- Inner one of two toothed discs that drive a robot's track. 2,000 a year.
- Track: links of 9.75 mm pitch. Each has a window for the tooth, 4.45 mm long and 3.6 mm wide. The links' inner surface lies 1.7 mm inside the pin line.
- The sprocket should have 13 teeth, which gives a pitch radius of 20.4 mm.
- Drive: a 12 mm round coupling with one flat, 5 mm from its axis. The disc slides over it from the end and must turn with it. Torque 0.35 N m; pull on the track 17 N.
- Three hexagon posts, 4.7 mm across flats, with M3 screws, join it to the outer disc, about 11 mm from the centre. The teeth of both discs must line up, and a user who takes them apart shouldn't be able to get this wrong.

A 3.6 mm wide window leaves easy side play for a tooth of 2 mm sheet. One tooth taking all 17 N, even at its tip, sees under 15 MPa at its root, so aluminium 5052 is strong enough. At 2,000 a year the disc is laser cut, with no die, then deburred and anodised.

The links rest on a root circle of 18 mm radius. The teeth taper from 4 mm wide to 1.6 at a radius of 21.8, so they enter the 4.45 mm windows freely.

Thirteen teeth don't divide by three. With evenly placed screws, two of the three ways to join the discs would put the teeth out of step. So one screw hole sits at a radius of 10 mm and the others at 11, and only the right way fits.

The centre hole follows the coupling with 0.15 mm of play: 12.3 mm across, with its flat at 5.15. Three windows lighten the disc.

The part in CadQuery (millimetres):

```python
"""Inner sprocket."""

import math
import cadquery as cq

SHEET = 2
CUT_PLAY = 0.15
DISC_HOLE_D = 3.2
TEETH, SPROCKET_TIP_R, SPROCKET_ROOT_R = 13, 21.8, 18
SPROCKET_BOLT_RS = (10, 11, 11)  # one screw stands further in, so the discs only go together with their teeth in line
TOOTH_ROOT_W, TOOTH_TIP_W = 4, 1.6
SAIL = ((14.5, 29), (15, 76), (10.5, 88))  # corners of a window: radius, angle from a screw
COUPLING_D = 12
COUPLING_FLAT = 5


def polar(radius, degrees):
    return radius * math.cos(math.radians(degrees)), radius * math.sin(math.radians(degrees))


def sprocket():
    """Teeth, windows and screw holes; the first tooth and the first screw lie on +x."""
    root = math.sqrt(SPROCKET_ROOT_R ** 2 - TOOTH_ROOT_W ** 2 / 4) - 0.3
    tip, outer, inner = [polar(*corner) for corner in SAIL]
    sail = (
        cq.Workplane("XY")
        .moveTo(*tip)
        .radiusArc(outer, -SAIL[1][0])
        .lineTo(*inner)
        .radiusArc(tip, 30)
        .close()
        .extrude(SHEET)
        .edges("|Z")
        .fillet(0.4)
    )
    tooth = (
        cq.Workplane("XY")
        .polyline([
            (root, -TOOTH_ROOT_W / 2),
            (SPROCKET_TIP_R, -TOOTH_TIP_W / 2),
            (SPROCKET_TIP_R, TOOTH_TIP_W / 2),
            (root, TOOTH_ROOT_W / 2),
        ])
        .close()
        .extrude(SHEET)
        .edges("|Z and >X")
        .fillet(0.5)
    )

    body = cq.Workplane("XY").circle(SPROCKET_ROOT_R).extrude(SHEET)
    for k in range(TEETH):
        body = body.union(tooth.rotate((0, 0, 0), (0, 0, 1), 360 * k / TEETH))
    body = (
        body.edges("|Z")
        .filter(lambda e: abs(math.hypot(e.Center().x, e.Center().y) - SPROCKET_ROOT_R) < 1e-4)
        .fillet(0.5)
    )
    for k in range(3):
        body = body.cut(sail.rotate((0, 0, 0), (0, 0, 1), 120 * k))
    screws = (
        cq.Workplane("XY")
        .pushPoints([polar(radius, 120 * k) for k, radius in enumerate(SPROCKET_BOLT_RS)])
        .circle(DISC_HOLE_D / 2)
        .extrude(SHEET)
    )
    return body.cut(screws)


# the coupling's flat drives this hole
hole_r = COUPLING_D / 2 + CUT_PLAY
flat_x = COUPLING_FLAT + CUT_PLAY
flat_y = math.sqrt(hole_r ** 2 - flat_x ** 2)
coupling_hole = (
    cq.Workplane("XY")
    .moveTo(flat_x, -flat_y)
    .lineTo(flat_x, flat_y)
    .threePointArc((-hole_r, 0), (flat_x, -flat_y))
    .close()
    .extrude(SHEET)
)

result = sprocket().cut(coupling_hole)
```
